Design the part that clamps the inner rings of a router spindle's front bearings on the shaft and throws dust away from them, at 24,000 rpm and with at most 0.02 mm run-out allowed at the tool. All distances run forward from the bearings' front face: the shaft's right-hand M15 x 0.75 thread from 1 to 11.5 mm, flats for a 13 mm spanner from 14.6 mm, and a fixed cap, fitted first, with a 20.4 mm bore from 0.5 to 2.5 mm and a 38.5 mm recess from there to its front at 6 mm; the inner ring is 20.4 mm outside. A 180 N preload and 100 N of tool thrust together push 280 N through this part into the rings, and the yearly need is 5,000.

280 N is little for 10.5 mm of M15 thread. What matters is a square face, because a tilted one bends the shaft and shows as run-out at the tool. The nut is therefore turned from C45 with thread, face and both labyrinth diameters cut in one chucking, and the face is then ground square to the thread. It is blackened. Nothing in its shape stops it from working loose, so its thread must be degreased and take threadlocker when it is fitted.

A 20 mm sleeve reaches through the cap and presses on the inner ring only. Ahead of it a 38.1 mm flinger turns inside the cap's recess. Both run 0.2 mm clear, and the flinger stays 0.5 mm from the recess floor. Its rim moves at 48 m/s, which loads a thin steel ring to only 7,850 x 48² = 18 MPa.

The 31 mm body stands ahead of the cap, where a spanner reaches it. Four 3 mm pin holes in its front face are evenly spaced, so they cause no imbalance. A shallow spot drilled in the body's side trims the balance.

CAD program (CadQuery, mm):

```python
"""Locknut. x = 0 is the bearings' front face and forward is -X; only LOCK_X and FRONT_BRG_X count from the bearings' rear face."""

import cadquery as cq

BRG_W = 9
FRONT_BRG_X = -2 * BRG_W
SLEEVE_D = 20
LABYRINTH = 0.2
BREAK = 0.5
SPOT_L = 0.5
LOCK_X = -29.5
LOCK_THREAD = 15
CAP_FACE = -6
CAP_MOUTH = 38.5
CAP_WEB = -2.5
LOCK_FACE, LOCK_D, SLINGER_X, SLINGER_D = LOCK_X - FRONT_BRG_X, 31, CAP_FACE + BREAK, CAP_MOUTH - 2 * LABYRINTH
LOCK_OUT = [(LOCK_FACE, LOCK_D - 4), (LOCK_FACE + 2, LOCK_D), (SLINGER_X, LOCK_D), (SLINGER_X, SLINGER_D),
            (CAP_WEB - BREAK, SLINGER_D), (CAP_WEB - BREAK, SLEEVE_D), (0, SLEEVE_D)]
PIN_R = 10.75
PIN_D = 3
PIN_L = 4
LOCK_SPOT_X = -7.7
LOCK_SPOT_D = 2


def section(outside, inside):
    """Half section of a turned piece."""
    return cq.Workplane("XY").polyline([(x, d / 2) for x, d in [*outside, *inside[::-1]]]).close()


def plain(d, start, end):
    return [(start, d), (end, d)]


nut = section(LOCK_OUT, plain(LOCK_THREAD, LOCK_FACE, 0)).revolve(360, (0, 0, 0), (1, 0, 0))

pins = (
    cq.Workplane("YZ", origin=(LOCK_FACE, 0, 0))
    .polarArray(PIN_R, 45, 360, 4)
    .circle(PIN_D / 2)
    .extrude(PIN_L)
)

# balancing spot
spot = (
    cq.Workplane("XY", origin=(LOCK_SPOT_X, 0, LOCK_D / 2))
    .circle(LOCK_SPOT_D / 2)
    .extrude(-SPOT_L)
)

result = nut.cut(pins).cut(spot)
```
